Close a toy's greased gearbox from above: x and y are measured from its 2 mm upright shaft, and z from the split, in which a motor (15.1 mm high, at y = 23.3) and a 3 mm crank shaft (y = 0) lie half sunk along x. The upright shaft ends at z = 19.5 and must stay reachable there for a press; it carries a 12.4 mm disc up to 16.6 and pushes sideways with up to 9 N, while a 21 mm gear on the crank shaft turns at x = 2 to 5, and that shaft lifts with 19 N at x = 14.6. Two 2 mm pins end at z = 1.6 and 4, at (-11.9, 11.9) and (-11.9, 23.3), with gear hubs up to -5.5 and -1 that need 0.6 mm of air, and the lower half offers 5.4 mm screw bosses, 1 mm proud, at (-3, -19.9), (25, -10.9), (24, 40.4) and (-19, 40.4); yearly need, 150,000. The lid follows the lower half's outline, which spans x = -28 to 31.6 and y = -15.7 to 36.2. The motor's case fills x = 2 to 27, with a 6.15 mm boss on its shaft end and a 9.9 mm one behind; its two leads, at y = 15.3 and 31.3, and the crank's 6.5 mm journal, at y = 0, pass through the wall at x = 31.6, all at the height of the split.

Most of the gearbox needs little height: the motor reaches 7.55 mm above the split. Only the upright shaft and the crank shaft's gear stand taller. The lid is therefore 9.4 mm high, with a tower of about 18 x 26 mm up to 19 mm over them.

I mould it in acetal, so the upright shaft runs in the tower's roof without a bush. A stub lengthens that bore to 2.25 mm, and 9 N over 2 x 2.25 mm is 2 MPa. The bore is open at the top, so the shaft stands 0.5 mm proud for the press.

Two more stubs reach down to the gear pins, hold their upper ends and shut them in. They stop 0.6 mm above the hubs.

Ribs mirror the cradle below and close the crank shaft's bearing, where 19 N on 3 x 1.6 mm is 4 MPa. Four ears with sockets fit over the proud bosses, so the screws clamp and don't have to locate.

CAD program (CadQuery, mm):

```python
"""Gear case lid. Here z is measured from the floor under the toy, and the split lies at z = 53."""

import math
import cadquery as cq

CASE_WALL = 1.6
RIB = 1.4
RIB_DRAFT = 0.6
BOSS_D = 5.4
CLEAR_D = 2.9
RECESS_D = 5.6
SOCKET = 1.0
SCREW_FLOOR = 1.6
PIN_D = 2.0
PLAY = 0.15
RUN_D = PIN_D + PLAY
BEARING_W = 1.6
SECOND = (0.5, 10, 36)
THIRD = (0.8, 12, 30)
IDLER_ANGLE = 135
IDLER_AT = tuple(THIRD[0] * (THIRD[1] + THIRD[2]) / 2 * f(math.radians(IDLER_ANGLE)) for f in (math.cos, math.sin))
CROWN_AT = (IDLER_AT[0], IDLER_AT[1] + SECOND[0] * (SECOND[1] + SECOND[2]) / 2 - PLAY / 2)  # closer by what the gear backs off on its pin
SPLIT_Z = 53
LID_Z = 62.4
TOWER_Z = 72
CASE = [(-15.5, -15.5, 10), (12, -15.5, 6), (17, -6.5, 2), (31.4, -6.5, 3), (31.4, 36, 3), (-27.8, 36, 3), (-27.8, 19, 4), (-23.6, 6, 8)]
TOWER = [(-8.8, -13, 4), (8.8, -13, 4), (8.8, 13, 4), (-8.8, 13, 4)]
CASE_SCREWS = [(-3, -19.9, -90), (25, -10.9, -90), (24, 40.4, 90), (-19, 40.4, 90)]  # x, y, the way that the ear points
MOTOR_X, MOTOR_SIZE, MOTOR_NOSE, MOTOR_TAIL = 2, (20.1, 15.1, 25), (6.15, 1.7), (9.9, 2.3)  # size 130; its two bosses across and long
DISC_H = 3.2
ROCK_CLUTCH_Z = 66.4
IDLER_Z = 37.5
IDLER_H = 10
CROWN_HUB_Z = 52
IDLER_PIN_Z, CROWN_PIN_Z, GEAR_PIN_L = 34.6, 37, 20
GATE_ROOM = 0.6  # over the hubs of idler and first crown, which carry their gates
CRANK_X = 31.8
CRANK_SHAFT_D = 3
CRANK_RIB_X = 14.6
CRANK_JOURNAL = 6.6


def cos(degrees):
    return math.cos(math.radians(degrees))


def tan(degrees):
    return math.tan(math.radians(degrees))


def outline(corners, grow=0.0):
    """The closed outline of anticlockwise corners (x, y, radius), grown all round."""
    spots, arcs = [cq.Vector(x, y, 0) for x, y, _ in corners], []
    for k, (_, _, radius) in enumerate(corners):
        a, b = (spots[k] - spots[k - 1]).normalized(), (spots[(k + 1) % len(spots)] - spots[k]).normalized()
        turn = math.degrees(math.atan2(a.cross(b).z, a.dot(b)))
        out = cq.Vector(a.y + b.y, -a.x - b.x, 0).normalized()
        corner, r = spots[k] + out * (grow / cos(turn / 2)), radius and radius + math.copysign(1, turn) * grow
        reach = r * abs(tan(turn / 2))
        arcs.append((corner - a * reach, corner - out * math.copysign(r / cos(turn / 2) - r, turn), corner + b * reach))
    start = arcs[0][2]
    wire = cq.Workplane("XY").moveTo(start.x, start.y)
    for k in [*range(1, len(arcs)), 0]:
        begin, middle, end = arcs[k]
        wire = wire.lineTo(begin.x, begin.y)
        if corners[k][2]:
            wire = wire.threePointArc((middle.x, middle.y), (end.x, end.y))
    return wire.close()


def drawn(corners, root, tip, grow=0.0):
    """A drafted prism along z: its outline holds at the tip, and it thickens toward the root."""
    height = abs(tip - root)
    prism = outline(corners, grow + height * tan(RIB_DRAFT)).extrude(height, taper=RIB_DRAFT)
    if tip < root:
        prism = prism.mirror("XY")
    return prism.translate((0, 0, root))


def block(x0, x1, y0, y1, root, tip):
    return drawn([(x0, y0, 0), (x1, y0, 0), (x1, y1, 0), (x0, y1, 0)], root, tip)


def turned(points, at):
    """A profile (radius, z), turned about the upright axis through at."""
    return cq.Workplane("XZ").polyline(points).close().revolve(360, (0, 0), (0, 1)).translate((at[0], at[1], 0))


def peg(d, root, tip, at=(0, 0)):
    """A drafted boss or core pin along z, d across at its tip."""
    return turned([(0, root), (d / 2 + abs(tip - root) * tan(RIB_DRAFT), root), (d / 2, tip), (0, tip)], at)


def bore(d, mouth, floor, at=(0, 0), lead=0.3):
    """A straight hole along z with a lead-in at its mouth."""
    way = math.copysign(lead, floor - mouth)
    return turned([(0, mouth - way), (d / 2 + lead, mouth - way), (d / 2 + lead, mouth), (d / 2, mouth + way), (d / 2, floor), (0, floor)], at)


def slot_x(d, x0, x1, y, z, mouth):
    """A round-bottomed notch along x that opens toward the height mouth."""
    way, flare = math.copysign(1, mouth - z), abs(mouth - z) * tan(2)
    return (
        cq.Workplane("YZ", origin=(x0, 0, 0))
        .moveTo(y - d / 2, z)
        .threePointArc((y, z - way * d / 2), (y + d / 2, z))
        .lineTo(y + d / 2 + flare, mouth)
        .lineTo(y - d / 2 - flare, mouth)
        .close()
        .extrude(x1 - x0)
    )


def screw_recess(at, end, outside):
    """Socket, hole and head recess in a tube that ends at the height end; the screw comes from outside."""
    way = math.copysign(1, outside - end)
    floor, seat = end + way * SOCKET, end + way * (SOCKET + SCREW_FLOOR)
    wide = RECESS_D / 2 + abs(outside - seat) * tan(RIB_DRAFT)
    return turned([(0, end - way), (BOSS_D / 2 + 0.3, end - way), (BOSS_D / 2 + 0.1, floor), (CLEAR_D / 2, floor), (CLEAR_D / 2, seat),
                   (RECESS_D / 2, seat), (wide, outside), (0, outside)], at)


def ear(x, y, angle, root, tip):
    shape = drawn([(-5.6, -3.9, 0), (3.9, -3.9, 3.8), (3.9, 3.9, 3.8), (-5.6, 3.9, 0)], root, tip)
    return shape.rotate((0, 0, 0), (0, 0, 1), angle).translate((x, y, 0))


def case_ribs(root):
    """The motor's cradle and the crank shaft's bearing, in either half."""
    y, rear, flat = CROWN_AT[1], MOTOR_X + MOTOR_SIZE[2], SPLIT_Z + math.copysign(MOTOR_SIZE[1] / 2 + 0.05, root - SPLIT_Z)
    return [block(MOTOR_X - 1.7, MOTOR_X - 0.2, y - 8.5, y + 12, root, SPLIT_Z),
            *(block(rear + 0.2, rear + 4, y + v - 0.6, y + v + 0.6, root, SPLIT_Z) for v in (-5.9, 0, 5.9)),
            *(block(x, x + RIB, y - 8, y + 12, root, flat) for x in (MOTOR_X + 6, MOTOR_X + 18)),
            block(CRANK_RIB_X - BEARING_W / 2, CRANK_RIB_X + BEARING_W / 2, -12, 4, root, SPLIT_Z)]


def case_seats(mouth):
    y, rear = CROWN_AT[1], MOTOR_X + MOTOR_SIZE[2]
    return [slot_x(MOTOR_NOSE[0] + 0.1, MOTOR_X - 2.2, MOTOR_X + 0.2, y, SPLIT_Z, mouth),
            slot_x(MOTOR_TAIL[0] + 0.2, rear - 0.2, rear + MOTOR_TAIL[1] + 0.2, y, SPLIT_Z, mouth),
            slot_x(CRANK_SHAFT_D + PLAY, CRANK_RIB_X - 2, CRANK_RIB_X + 2, 0, SPLIT_Z, mouth),
            slot_x(CRANK_JOURNAL + PLAY, CRANK_X - 4, CRANK_X, 0, SPLIT_Z, mouth),
            *(slot_x(2, rear + 1, CRANK_X, y + hand * 8, SPLIT_Z, mouth) for hand in (1, -1))]  # the last two pass the motor's leads


roof = LID_Z - CASE_WALL
lid = drawn(CASE, SPLIT_Z, LID_Z, 0.1).union(drawn(TOWER, LID_Z, TOWER_Z))
for x, y, angle in CASE_SCREWS:
    lid = lid.union(ear(x, y, angle, SPLIT_Z, SPLIT_Z + SOCKET + SCREW_FLOOR))

cavity = drawn(CASE, SPLIT_Z - 1, roof, 0.1 - CASE_WALL)
for rib in case_ribs(LID_Z):
    cavity = cavity.cut(rib)
lid = lid.cut(cavity).cut(drawn(TOWER, roof, TOWER_Z - CASE_WALL, -CASE_WALL))

for x, y, _ in CASE_SCREWS:
    lid = lid.cut(screw_recess((x, y), SPLIT_Z, SPLIT_Z + 4))
for seat in case_seats(SPLIT_Z - 1):
    lid = lid.cut(seat)

stubs = [(IDLER_AT, roof, IDLER_Z + IDLER_H + GATE_ROOM), (CROWN_AT, roof, CROWN_HUB_Z + GATE_ROOM), ((0, 0), TOWER_Z - CASE_WALL, ROCK_CLUTCH_Z + DISC_H + 0.15)]
for at, root, tip in stubs:
    lid = lid.union(peg(4.3, root, tip, at))
for (at, _, tip), foot in zip(stubs, (IDLER_PIN_Z, CROWN_PIN_Z)):  # the gear pins are shut in, and the stubs cored from above
    lid = lid.cut(bore(PIN_D + 0.04, tip, foot + GEAR_PIN_L + 0.1, at)).cut(peg(2, LID_Z + 1, foot + GEAR_PIN_L + 1.3, at))
lid = lid.cut(bore(RUN_D, stubs[2][2], TOWER_Z + 1, lead=0.2))

result = lid
```
